Design the rotating hub of a rover's wheel. It turns round a fixed sleeve that holds the motor, and carries the wheel's disc.

Heights run outward from the tyre's middle.
- Bearings: two, 30 x 37 x 4 mm, at 2 to 6 and 18 to 22 mm. The hub turns under a load whose direction stands still. A 37 mm snap ring, 1.5 mm thick with a 38 mm groove, holds them from the inboard side.
- Sleeve: ends at 24 mm. Two M3 motor screws with 5.5 mm heads lie in its face, 17 mm apart, and must be reachable with the hub in place.
- Drive: a loose steel dog, 11 mm across with flats 7.4 mm apart, from 24.7 to 27.2 mm; its 7 mm boss ends at 33.5 mm.
- Disc: seats at 28.5 mm, with an 11 mm centre hole and two M3 clearance holes 20 mm apart.

Peak torque is 1.5 N m, and a side knock is 40 N at 55 mm radius. Sixty a year.

A side knock of 40 x 55 = 2,200 N mm over bearings 16 mm apart puts about 140 N on each, so a thin bell is enough. It is turned from 6061 bar and left bright, 40 mm across with 1 to 1.5 mm of wall over the bearings.

Since the hub turns under a load that stands still, the outer rings are pressed in: the seats are 36.98 mm. Both are bored in one chucking with the ring groove, so they line up. Between them the bore is relieved, so the outer bearing, once through the inboard seat, moves freely up to its own. It stops on a shoulder at 22 mm.

The floor starts at 24.5 mm, clear of the sleeve. A slot 7.6 mm wide takes the dog with 0.1 mm each way and 0.4 mm endwise. Two M3 threads hold the disc, and an 11 mm nose centres it. At right angles to them two 5.7 mm holes let a driver and the motor's screws through, so a motor comes out with the bearings in place.

The part in CadQuery (millimetres):

```python
"""Wheel hub."""

import cadquery as cq

LEAD_IN = 0.3
CAP_SEAT_Z = 28.5
CAP_SCREW_R, NOSE_R, NOSE_Z = 10, 5.5, 35
BEARING_OUT_R = 18.5
BEARING_W = 4
BEARING_Z = (2, 18)
MOTOR_Z = 21
MOTOR_SCREW_R = 8.5
MOTOR_SINK = 5.7
FLAT_Z = MOTOR_Z + 4
SHAFT_END = MOTOR_Z + 12.5
DOG_BOSS_R = 3.5
DOG_FLATS = 7.4
DOG_Z = (FLAT_Z - LEAD_IN, 27.2, SHAFT_END)
DOG_FLOAT, DOG_END_PLAY, DOG_SLOT_L = 0.1, 0.4, 9   # each way across the slot; endwise, more than the hub's own play; between the slot's centres
DOG_SLOT_W, DOG_SLOT_Z, DOG_ROOM_R, NOSE_HOLE_R = DOG_FLATS + 2 * DOG_FLOAT, DOG_Z[1] + DOG_END_PLAY, DOG_BOSS_R + 0.15, 2.25
HUB_BACK, HUB_FLOOR = -1.2, 24.5
HUB_OUTSIDE = [(NOSE_R - 0.5, NOSE_Z), (NOSE_R - 0.02, NOSE_Z - 0.5), (NOSE_R - 0.02, CAP_SEAT_Z), (12.5, CAP_SEAT_Z), (14, HUB_FLOOR + 1.5), (18.5, HUB_FLOOR + 1.5),
               (19.5, HUB_FLOOR + 0.5), (19.5, 7), (20, 6), (20, HUB_BACK)]
RING_R = 19
RING_Z = (0.3, 1.9)
HUB_SEAT_R = BEARING_OUT_R - 0.008
HUB_RELIEF = (BEARING_OUT_R + 0.1, BEARING_Z[0] + BEARING_W + 0.5, BEARING_Z[1] - 0.5)   # radius and ends, between the two seats
HUB_INSIDE = [(HUB_SEAT_R + LEAD_IN, HUB_BACK), (HUB_SEAT_R, HUB_BACK + LEAD_IN), (HUB_SEAT_R, BEARING_Z[1] + BEARING_W), (17.3, BEARING_Z[1] + BEARING_W), (17.3, HUB_FLOOR),
              (DOG_ROOM_R, HUB_FLOOR), (DOG_ROOM_R, SHAFT_END + DOG_END_PLAY), (NOSE_HOLE_R, SHAFT_END + DOG_END_PLAY), (NOSE_HOLE_R, NOSE_Z)]
SIDES = (-1, 1)


def round_bar(d, z0, z1):
    return cq.Workplane("XY", origin=(0, 0, z0)).circle(d / 2).extrude(z1 - z0)


def dog_slot():
    return (
        cq.Workplane("XY", origin=(0, 0, HUB_FLOOR))
        .slot2D(DOG_SLOT_L + DOG_SLOT_W, DOG_SLOT_W, 90)
        .extrude(DOG_SLOT_Z - HUB_FLOOR)
    )


hub = (
    cq.Workplane("XZ")
    .polyline(HUB_OUTSIDE + HUB_INSIDE)
    .close()
    .revolve(360, (0, 0, 0), (0, 1, 0))
)
for r, z0, z1 in ((RING_R, *RING_Z), HUB_RELIEF):
    hub = hub.cut(round_bar(2 * r, z0, z1))

# dog slot, chamfered at its mouth
hub = (
    hub.cut(dog_slot())
    .edges(cq.selectors.BoxSelector(
        (-DOG_SLOT_W, -DOG_SLOT_L, HUB_FLOOR - 0.1),
        (DOG_SLOT_W, DOG_SLOT_L, HUB_FLOOR + 0.1),
        boundingbox=True,
    ))
    .chamfer(LEAD_IN)
)

# cap screw threads and motor screw holes
cap_seat = cq.Workplane("XY", origin=(0, 0, CAP_SEAT_Z))
hub = (
    hub.copyWorkplane(cap_seat)
    .pushPoints([(s * CAP_SCREW_R, 0) for s in SIDES])
    .hole(3, CAP_SEAT_Z - HUB_FLOOR)
    .copyWorkplane(cap_seat)
    .pushPoints([(0, s * MOTOR_SCREW_R) for s in SIDES])
    .hole(MOTOR_SINK, CAP_SEAT_Z - HUB_FLOOR)
)

result = hub
```
